Six identical legs carry a small toy walker, three a side, each swinging on a pin and steered by a link at its top. Datum: centre of the swing pin, middle of the leg's thickness; y up the leg, z outward; mm.

- Swing pin: 4.8 diameter, with a barbed head that stands out 0.4 on the outer side when this leg is the last on the pin.
- Steering pin at y 21: 4.8 diameter, barbed, with a collar 5.9 across that enters the leg by 0.55. It may come from either face.
- Neighbours leave a layer 3.7 thick at both pins.
- Foot: a stock rubber ring, 3.5 bore and 2 cord, centred at y -16.8, z -0.85, that must touch the floor first and not roll.
- Load: 5 N up at the ring, with the leg leaning up to 23 degrees.
- Pupils fit the ring and legs by hand. 300,000 a year.

A leg that may go in any of six places needs a top eye that accepts a pin from either face, so that eye is recessed on both. The swing eye is recessed only outside, which leaves it a longer bearing.

At 300,000 a year it is injection moulded, in ABS. The body is an I-section, 3.5 mm thick with a 1.2 mm web, parted in its middle plane.

The ring sits on a 3.9 mm stub, stretched by 11 % so that it grips. A shank passes outside it, and a U-shaped lip holds it on the inner side. The lip's horns stand beside the shank, not under it, so that the mould needs no slide. The notch between them is 3.0 mm wide, which clears the shank by 0.2 mm on each side, and its inner corners are rounded by only 0.2 mm. That gives the mould's halves, which slide shut there along 2.1 mm, at least 3 degrees. In a notch of 2.6 mm, like the shank, they would meet without draft, and would wear and flash; corners of 0.4 mm would leave them less than 3 degrees beside the stub.

The shank is the weak section, about 2.6 x 2.4 mm. It takes 5 N × 2.25 mm across and 2 N × 4.8 mm along the stride, together about 10 MPa, which ABS carries easily.

The part in CadQuery (millimetres):

```python
"""Leg. A leg along y about its middle eye, its outer face at +z. It serves in all six places; the middle eye has one recess only, which leaves it a long bearing."""

import math
import cadquery as cq

DRAFT = 1  # degrees, on moulded walls
SLOPE = math.tan(math.radians(DRAFT))
EDGE = 0.4  # rounding of the edges that fingers touch
ROUND = 0.3  # of small edges and inside corners
LEAD = 0.3  # lead-in of pins and bores
PLAY = 0.2  # running clearance on a diameter
LEG_TOP = 21  # middle eye to top eye
LEG_FOOT = 16.8  # middle eye to the centre of the foot ring
THICK = 3.5
EYE_D = 8.4
PIN_D = 4.8
HEAD = 0.95
RECESS = 0.75  # the head lies sunk in the eye, in a recess this much wider than the neck on each side
FLANGE = 1
WEB = 1.2
BLEND = 0.8
WAIST = 3.6
ANKLE_Y, ANKLE_WIDTH = -12, 3.6
PIP_D = 1.2
PIP_SUNK = 0.1
LEG_PIP_Y = 6.8
RING_CORD = 2
RING_Z = -0.85
STUB_D = 3.9  # stretches the ring by 11 %, so that it grips and does not roll
GROOVE = RING_CORD + 0.1
GROOVE_IN, GROOVE_OUT = RING_Z - GROOVE / 2, RING_Z + GROOVE / 2
SHANK_Y, SHANK_WIDTH, SHANK_Z, SHANK_EDGE = -9.3, 2.6, 2.6, 0.7
LIP_Y, LIP_WIDTH, LIP_THICK, HORN, HORN_ROOT = -16.6, 5, 1.2, 2.5, 1.1
HORN_GAP, HORN_GAP_ROUND = 3, 0.2  # the notch between the horns, wider than the shank, and its inner corners


def polar(radius, angle):
    return radius * math.cos(math.radians(angle)), radius * math.sin(math.radians(angle))


def drafted(outline, top, depth):
    """Drafted bodies from an outline at z = top down to a rounded floor. outline(inset) gives the outline, narrowed by inset all round."""
    bodies = [
        cq.Solid.makeLoft(
            [
                wide.outerWire().moved(cq.Location((0, 0, top))),
                narrow.outerWire().moved(cq.Location((0, 0, top - depth))),
            ],
            True,
        )
        for wide, narrow in zip(outline(0), outline(depth * SLOPE))
    ]
    return cq.Workplane(obj=cq.Compound.makeCompound(bodies)).faces("<Z").edges().fillet(ROUND)


def eye_bore(d=PIN_D, thick=THICK, recesses=1):
    """The bore of an eye about z = 0, for a pin of diameter d. Recesses for a pin's head lie at +z, then at -z; a mouth without one has a lead-in."""
    r, face = (d + PLAY) / 2, thick / 2
    recess = [(r, face - HEAD), (r + LEAD, face - HEAD + LEAD), (d / 2 + RECESS - HEAD * SLOPE, face - HEAD + LEAD), (d / 2 + RECESS, face)]
    upper, lower = (recess if recesses > k else [(r, face - LEAD), (r + LEAD, face)] for k in (0, 1))
    return (
        cq.Workplane("XZ")
        .polyline([(0, -face), *((x, -z) for x, z in reversed(lower)), *upper, (0, face)])
        .close()
        .revolve(360, (0, 0, 0), (0, 1, 0))
    )


def i_section(outline, pockets):
    """A flat moulding about z = 0: drafted both ways, its edges rounded, pocketed from both faces down to the web."""
    return (
        cq.Workplane("XY")
        .placeSketch(outline)
        .extrude(THICK / 2, taper=DRAFT)
        .faces(">Z")
        .edges()
        .fillet(EDGE)
        .cut(drafted(pockets, THICK / 2, (THICK - WEB) / 2))
        .mirror("XY", union=True)
    )


def pip():
    """A round pip on the web of an I-section, up to just under its face."""
    return cq.Workplane("XY").circle(PIP_D / 2).extrude(THICK / 2 - PIP_SUNK, taper=DRAFT)


def leg_outline(inset=0):
    """Two eyes, a hollow waist between them, and a straight taper down to the ankle."""
    r, half = EYE_D / 2, WAIST / 2
    waist_r = ((LEG_TOP / 2) ** 2 + half**2 - r**2) / (2 * (r - half))
    rise = math.degrees(math.atan2(LEG_TOP / 2, waist_r + half))
    ankle_x, ankle_y = ANKLE_WIDTH / 2, ANKLE_Y
    fall = math.degrees(math.atan2(ankle_y, ankle_x) + math.acos(r / math.hypot(ankle_x, ankle_y)))
    inset_x, inset_y = polar(inset, fall)
    r, half, ankle_x, ankle_y = r - inset, half - inset, ankle_x - inset_x, ankle_y - inset_y
    fall_x, fall_y = polar(r, fall)
    rise_x, rise_y = polar(r, rise)
    return (
        cq.Workplane("XY")
        .moveTo(-ankle_x, ankle_y)
        .lineTo(ankle_x, ankle_y)
        .lineTo(fall_x, fall_y)
        .threePointArc((r, 0), (rise_x, rise_y))
        .threePointArc((half, LEG_TOP / 2), (rise_x, LEG_TOP - rise_y))
        .threePointArc((0, LEG_TOP + r), (-rise_x, LEG_TOP - rise_y))
        .threePointArc((-half, LEG_TOP / 2), (-rise_x, rise_y))
        .threePointArc((-r, 0), (-fall_x, fall_y))
        .close()
        .val()
    )


def leg_pockets(inset=0):
    """One pocket in the waist, one between the middle eye and the shank."""
    return (
        cq.Sketch()
        .face(leg_outline(FLANGE + inset))
        .push([(0, 0), (0, LEG_TOP)])
        .circle(EYE_D / 2 + inset, mode="s")
        .reset()
        .push([(0, SHANK_Y + FLANGE / 2 + inset - LEG_FOOT / 2)])
        .rect(EYE_D, LEG_FOOT, mode="s")
        .reset()
        .vertices()
        .fillet(EDGE - inset)
        .reset()
    )


def lip_outline(inset=0):
    """A half disc with two horns."""
    half, gap = LIP_WIDTH / 2 - inset, HORN_GAP / 2 + inset
    tip, root = LIP_Y + HORN - inset, LIP_Y + HORN_ROOT - inset
    wire = (
        cq.Workplane("XY")
        .moveTo(-half, LIP_Y)
        .threePointArc((0, LIP_Y - half), (half, LIP_Y))
        .lineTo(half, tip)
        .lineTo(gap, tip)
        .lineTo(gap, root)
        .lineTo(-gap, root)
        .lineTo(-gap, tip)
        .lineTo(-half, tip)
        .close()
        .val()
    )
    return (
        cq.Sketch()
        .face(wire)
        .vertices(">>Y[-2]")
        .fillet(HORN_GAP_ROUND + inset)
        .reset()
        .vertices(">Y")
        .fillet(EDGE - inset)
        .reset()
    )


outline = cq.Sketch().face(leg_outline()).vertices("<Y").fillet(BLEND).reset()

# Shank, down the outer side
neck_y = -LEG_FOOT + math.sqrt(STUB_D**2 - SHANK_WIDTH**2) / 2  # where its sides meet the round end
shank = (
    cq.Workplane("XY", origin=(0, 0, GROOVE_OUT))
    .moveTo(-SHANK_WIDTH / 2, neck_y)
    .threePointArc((0, -LEG_FOOT - STUB_D / 2), (SHANK_WIDTH / 2, neck_y))
    .lineTo(SHANK_WIDTH / 2, SHANK_Y - FLANGE)
    .tangentArcPoint((-FLANGE, FLANGE))
    .lineTo(FLANGE - SHANK_WIDTH / 2, SHANK_Y)
    .tangentArcPoint((-FLANGE, -FLANGE))
    .close()
    .extrude(SHANK_Z - GROOVE_OUT, taper=DRAFT)
    .faces(">Z")
    .edges()
    .fillet(SHANK_EDGE)
)
# Lip: its horns stand clear of the shank, so that the mould needs no slide and its halves have draft where they slide shut
lip = drafted(lip_outline, GROOVE_IN, LIP_THICK)
# Stub, through the ring
stub = cq.Workplane("XY", origin=(0, -LEG_FOOT, GROOVE_IN)).circle(STUB_D / 2).extrude(GROOVE)
foot = stub.union(shank).union(lip)

lever = (
    i_section(outline, leg_pockets)
    .union(foot)
    .union(pip().translate((0, LEG_PIP_Y, 0)))
    .cut(eye_bore())
    .cut(eye_bore(recesses=2).translate((0, LEG_TOP, 0)))
)

result = lever
```
